Ions enter our mass spectrometer through a glass capillary, 6.5 mm outside with a 0.5 mm bore. Its front end is plated with metal and must stand at 4.5 kV. Design the cap that brings the voltage to the plating and lets the ions in.

Take the glass's front end as zero. A bevel narrows the glass there from 6.5 to 5.5 mm over its last 1.4 mm. A sprung strip, 6 mm wide, presses on the cap from one side. It lies 3.75 mm from the axis and runs from 15.5 to 5.5 mm behind zero. A shield at 4 kV surrounds the cap with a 16 mm bore, and its front wall, with a 4 mm hole, begins 5.5 mm ahead of zero. Hot nitrogen flows forward between cap and shield, against the incoming spray of solvents and salts.

Chemists draw the capillary out forwards to clean it in an ultrasonic bath. The cap must come off and go back by hand, without harming glass or plating. Make it for 500 instruments a year.

The cap has to grip glass by hand force and still make sure contact, so its skirt is a spring. It is turned from stainless 316, which stands the heat, the solvents and the cleaning.

The skirt is 9 mm long, and at its open end the bore is 6.45 mm, 0.05 mm less than the glass. Two crossed slits, 2.2 mm wide and 7 mm long, divide it into four fingers. Each finger's tip gives by only 0.025 mm and presses on the plating.

Only the last 1 mm of the fingers has this bore and grips. From there to the front wall the bore is 6.6 mm, which clears the glass by 0.05 mm all round. The slits end 2 mm behind the front wall, and the closed ring left there can't spring. The glass has its full width from 1.4 mm behind its end, so with a ring of 6.45 mm the cap would jam at least 0.6 mm short of its stop, and forcing it would harm the plating or the glass. 

The outside is 7.5 mm, so the skirt's surface lies 3.75 mm from the axis, where the strip presses. The skirt overlaps the strip by 3.5 mm.

The front wall is 1.5 mm thick and stops against the glass. Its 1.5 mm hole leaves the 0.5 mm bore free. That leaves 4 mm to the shield in front and 4.25 mm around for the nitrogen. Electropolishing removes the burrs left by slitting.

The model, in FreeCAD:

```python
"""Entrance cap."""

import FreeCAD as App
import Part
from FreeCAD import Vector

CAPILLARY_D = 6.5
ENTRANCE_D = 7.5
ENTRANCE_L = 9
SLIT_W = 2.2
SLIT_L = 7
GRIP_L = 1

r = ENTRANCE_D / 2
bottom = Vector(0, 0, -ENTRANCE_L)

body = Part.makeCylinder(r, ENTRANCE_L + 0.5, bottom)
body = body.fuse(Part.makeCone(r, r - 1, 1, Vector(0, 0, 0.5)))
body = body.cut(Part.makeCylinder(0.75, ENTRANCE_L + 1.5, bottom))
body = body.cut(Part.makeCylinder((CAPILLARY_D - 0.05) / 2, ENTRANCE_L, bottom))
# only the fingers' tips grip: the closed ring ahead of the slits must clear the glass
body = body.cut(Part.makeCylinder((CAPILLARY_D + 0.1) / 2, ENTRANCE_L - GRIP_L, Vector(0, 0, GRIP_L - ENTRANCE_L)))

# four fingers spring on the plating
slit = Part.makeBox(SLIT_W, 2 * ENTRANCE_D, SLIT_L, Vector(-SLIT_W / 2, -ENTRANCE_D, -ENTRANCE_L))
for turn in (0, 90):
    body = body.cut(slit.rotated(Vector(0, 0, 0), Vector(0, 0, 1), turn))

result = body.removeSplitter()
Part.show(result)
```
